We need the rear support of a small two-wheel-drive toy. It turns on a bought steel pin, 2 mm across and 14 mm long, held crosswise 7.5 mm above the floor and 30 mm behind the driven wheels. The pin's cheeks stand 6.7 mm apart, and the well around it has a radius of 8.2 mm with rounded corners.

It carries 1.15 N at up to 0.64 m/s on wood, laminate and tile. The pin can't swivel: when the toy spins on the spot, this part is dragged sideways, and the tyres have only 16 N mm to drag it with. Dust and hair are normal. 100,000 a year.

The pin's height fixes the diameter at 15 mm. What matters is drag: at 30 mm from the turning centre, 16 N mm allows 0.53 N, a friction of 0.46 under 1.15 N. A rubber tread would exceed that. Acetal, taken at about 0.3, stays below it and also runs dry on steel, so one moulding is wheel and bearing together.

The tread is an arc across its 5 mm width, 1.6 mm lower at the edges than in the middle. It meets the floor at one small patch and has no sharp edge to catch a tile joint when it skids.

The hub is 6 mm long, leaving 0.35 mm to each cheek, and keeps the rim off them. Its bore is 2.2 mm. Bearing pressure is 1.15 / (2 × 6) = 0.1 MPa. A 1.6 mm web joins hub and rim, so there is no thick core to sink.

The model, in OpenSCAD:

```openscad
// Roller. The origin is its centre; its axis is drawn along Z, and lies crosswise in the toy.

$fn = 96;

ROLLER_D = 15;
ROLLER_WIDTH = 5;
ROLLER_WEB = 1.6;
ROLLER_PIN = [2, 14];

radius = ROLLER_D / 2;
half = ROLLER_WIDTH / 2;
hub = 2.3;
rim = radius - 2.6;
inner = ROLLER_PIN[0] / 2 + 0.1;
crown = 1.6;  // how far the tread bulges past its edges

steps = [
    [inner, half + 0.5],
    [hub, half + 0.5],
    [hub + 0.1, ROLLER_WEB / 2],
    [rim - 0.1, ROLLER_WEB / 2],
    [rim, half],
    [radius - crown, half]
];

// The tread's arc, from its upper edge to its lower one, without the ends
tread_r = (crown * crown + half * half) / (2 * crown);
tread_angle = asin(half / tread_r);
tread_steps = 32;
tread = [
    for (i = [1 : tread_steps - 1])
        let (a = tread_angle * (1 - 2 * i / tread_steps))
        [radius - tread_r + tread_r * cos(a), tread_r * sin(a)]
];

module roller() {
    rotate_extrude()
        polygon(concat(
            [for (i = [len(steps) - 1 : -1 : 0]) [steps[i][0], -steps[i][1]]],
            steps,
            tread
        ));
}

roller();
```
